Ballast for a light plastic bench stand, which would otherwise tip when someone brushes against it.

- Mass: at least 400 g, as low as possible.
- It lies inside a round shell of 180 mm inner diameter, its underside 3.5 mm above the bench. The shell's ribs rest on its top and can be set to suit up to 4 mm of thickness.
- Three 3.5 mm screws with 6.6 mm heads come from below at radius 50 mm, at 0°, 120° and 240°.
- Six rubber feet with 6 mm necks pass through at radius 78 mm, at 30° and every 60° from there. Their neck length will follow the thickness.
- Splashes of ethanol and bleach may reach it; it is never soaked.
- 30,000 a year.

Mass in a flat space calls for steel, and splashes of bleach call for stainless, so I take 304 sheet. A disc of 179 mm leaves 0.5 mm all round inside the shell. In 2 mm sheet it would weigh 394 g, just short of the 400 g asked; 2.5 mm gives 493 g.

A flat disc with round holes needs no forming, so one press stroke can pierce and blank it. Tumbling takes off the burr and passivating restores the surface.

The screw holes are 4 mm, which clears the 3.5 mm screws and is 1.6 times the thickness, enough for a sturdy punch. The foot holes are 6 mm, the size of the necks. That leaves 8.5 mm of steel between each hole and the disc's edge.

CAD program (CadQuery, mm):

```python
"""Foot plate; z = 0 is its underside, 3.5 mm above the bench."""

from math import cos, radians, sin
import cadquery as cq

PLATE_R, PLATE_T = 89.5, 2.5  # ballast plate
BOSSES = 3
BOSS_AT = 50
PLATE_HOLE = 4
FEET = 6
FOOT_AT = 78
FOOT_STEM = 6


def polar(r, angle):
    return r * cos(radians(angle)), r * sin(radians(angle))


BOSS_XY = [polar(BOSS_AT, k * 360 / BOSSES) for k in range(BOSSES)]
FOOT_XY = [polar(FOOT_AT, (k + 0.5) * 360 / FEET) for k in range(FEET)]

result = (
    cq.Workplane("XY")
    .circle(PLATE_R)
    .pushPoints(BOSS_XY)
    .circle(PLATE_HOLE / 2)
    .pushPoints(FOOT_XY)
    .circle(FOOT_STEM / 2)
    .extrude(PLATE_T)
)
```
